Cooling water runs round the grinding chamber of a bead mill, between an inner steel tube and the outer shell asked for here.

- Inner tube: 294 mm outside. A 16 mm round rod winds round it as a water guide and is fixed to the shell; the tube must slide out past the rod with about 1 mm to spare all round.
- A flange, 400 mm across, joins each end; 820 mm lies between them. At the end away from the outlet, M10 screws sit on a 370 mm circle, with 16 mm heads on the shell's side.
- Three water and vent pipes of 20 mm enter on top, 70, 740 and 780 mm from the outlet end.
- Four lugs underneath carry the chamber, about 141 kg empty and 317 kg with its beads, paint and cooling water.
- Pressure 4 bar.
- Wet, splashed with paint, wiped down daily.
- 60 a year.

The inside diameter follows from the parts within: 294 for the tube, 32 for the rod on both sides and 2 for play make 328 mm. With a 4 mm wall the outside is 336. That leaves 9 mm between the shell and the screw heads, so the screws can still be reached.

At 4 bar the hoop stress is 0.4 x 328 / (2 x 4), or 16 MPa. Pressure alone would allow a much thinner sheet; 4 mm also gives the flanges, pipes and lugs something solid to be welded to.

I use 304, since one side is always in water and the other is washed. The shell is laser cut flat, rolled and closed with one TIG seam, placed at the rear, away from the holes on top. The three holes are drilled at 20.25 mm after rolling, so they stay round and the pipes fit closely for welding. Last, the outside is polished.

The part in FreeCAD (millimetres):

```python
"""Jacket. Its axis is Z, with the outlet end at z = 0; +Y is the top."""

import FreeCAD as App
import Part
from FreeCAD import Vector

TUBE_PLAY = 0.25
JACKET_X, JACKET_L, JACKET_D, JACKET_T = -105, 820, 336, 4
WATER_D = 20
WATER_PORTS = [-35, 635]  # along the mill, where the shell's outlet end is at JACKET_X
VENT_X = 675


def tube(d, wall, length):
    return Part.makeCylinder(d / 2, length).cut(Part.makeCylinder(d / 2 - wall, length))


# The ports and the vent go through the +Y wall only
drills = [
    Part.makeCylinder((WATER_D + TUBE_PLAY) / 2, JACKET_D, Vector(0, 0, x - JACKET_X), Vector(0, 1, 0))
    for x in (*WATER_PORTS, VENT_X)
]

result = tube(JACKET_D, JACKET_T, JACKET_L).cut(drills)
Part.show(result)
```
